Four of these hold two acrylic decks of a small floor robot apart, with 92 mm between the facing surfaces. Taking the lower deck's top face as zero, an M3 screw comes up through a 3.6 mm hole and reaches 8.5 mm into the part. Another comes down through a 3.4 mm hole at 92 mm and reaches 4.5 mm in. Each screw clamps with about 330 N. A hand on the upper deck adds up to 70 N of compression to any one of them. The decks come off for repairs, so the threads are used often. The robot stays indoors, and 40 pieces are needed a year.

The load is trivial, so the threads and the bearing on acrylic set the size. I turn the post from 6 mm 6061 bar, which leaves 1.5 mm of wall round an M3 thread. After a 0.3 mm chamfer, the end face bears on about 12.7 mm² round the 3.6 mm hole. The clamp of 330 N then presses the acrylic with 26 MPa, which it stands.

Both ends are alike: drilled 13 mm deep and threaded for 10, so the longer screw never bottoms and the post fits either way up. The middle stays solid. Aluminium threads survive repeated undoing better than printed plastic would. Only the length between the faces needs care, as the four must match for the upper deck to lie flat.

The model, in CadQuery:

```python
"""Post."""

import cadquery as cq

POST_D, POST_LENGTH = 6, 92
POST_THREAD, POST_DRILLED = 10, 13


def turned(points):
    """Revolves an outline of (radius, z) about z."""
    return cq.Workplane("XZ").polyline(points).close().revolve(360, (0, 0, 0), (0, 1, 0))


def drilled(d, z0, z1):
    """A blind hole on the axis from z0 to z1, with its 118 degree point."""
    return turned([(0, z0), (d / 2, z0), (d / 2, z1), (0, z1 + 0.3 * d * (1 if z1 > z0 else -1))])


post = cq.Workplane("XY").circle(POST_D / 2).extrude(POST_LENGTH)
post = post.edges("%CIRCLE").chamfer(0.3)
for end, way in ((0, 1), (POST_LENGTH, -1)):
    post = post.cut(drilled(2.5, end, end + way * POST_DRILLED))
    post = post.cut(
        cq.Workplane("XY", origin=(0, 0, end)).circle(3 / 2).extrude(way * POST_THREAD)
    )  # M3

result = post
```
